Each key lock for a circuit breaker has two of these cranks, 3,000 a year for dry cabinets, which turn a cable's stroke into rotation at the rear shaft and pass it through a link to the front one. From the shaft's axis, a pressed-in pin with a 5.04 mm seat must move 16.5 mm fore and aft while the shaft turns 60°, evenly about the vertical, with up to 176 N on it when the key is forced. The shaft is a hexagon 6 mm across flats with a corner pointing straight forwards in the locked position; the crank hangs through a slot 3.2 mm wide, reaching 12 mm or more either way, in a sheet lying 4 to 6.5 mm below the axis, and the frame floor is 22.5 mm below it.

A stroke of 16.5 mm over 60° fixes the crank: 16.5 / (2 × sin 30°) = 16.5 mm. The end around the pin has a 5 mm radius, so at mid-swing it reaches 21.5 mm below the axis and clears the frame floor by 1 mm. A stroke of 17.5 mm would bring it down onto the floor.

The lever is flat 2.5 mm S355, laser-cut and zinc-plated, and has 0.35 mm of room on each side in its slot. The hexagon is broached to 6.05 mm, a close fit, since play there becomes lost stroke. One of its corners points at the pin, which sets the lever 30° forward of vertical when locked. The pin's hole is reamed to 5.0 mm for the press fit.

The hub's radius of 6.3 mm leaves 2.8 mm of steel at the hexagon's corners. A forced key gives 176 N × 14.3 mm / 59 mm³ = 43 MPa across the middle of the hub. The outline suits both shafts, so one part serves twice.

CAD program (CadQuery, mm):

```python
"""Short lever."""

import cadquery as cq
from math import asin, cos, degrees, radians, sin

SHEET = 2.5
STUD_HOLE = 5
HEX_HOLE = 6.05
LEVER_R = 6.3
SWING = 60
CRANK, CRANK_R = 16.5, 5


def swung(point, angle):
    """A point (y, z) turned about the x axis."""
    c, s = cos(radians(angle)), sin(radians(angle))
    return point[0] * c - point[1] * s, point[0] * s + point[1] * c


CRANK_END = swung((0, -CRANK), -SWING / 2)

flank = 90 - degrees(asin((LEVER_R - CRANK_R) / CRANK))
hub = [swung((0, LEVER_R), angle - SWING / 2) for angle in (flank, 0, -flank)]
end = [swung((0, CRANK_R), angle - SWING / 2) for angle in (flank, 180, -flank)]
end = [(CRANK_END[0] + y, CRANK_END[1] + z) for y, z in end]

lever = (
    cq.Workplane("YZ")
    .workplane(offset=-SHEET / 2)
    .moveTo(*hub[0])
    .threePointArc(hub[1], hub[2])
    .lineTo(*end[2])
    .threePointArc(end[1], end[0])
    .close()
    .moveTo(0, 0)
    .polygon(6, HEX_HOLE / cos(radians(30)))
    .moveTo(*CRANK_END)
    .circle(STUD_HOLE / 2)
    .extrude(SHEET)
)

result = lever
```
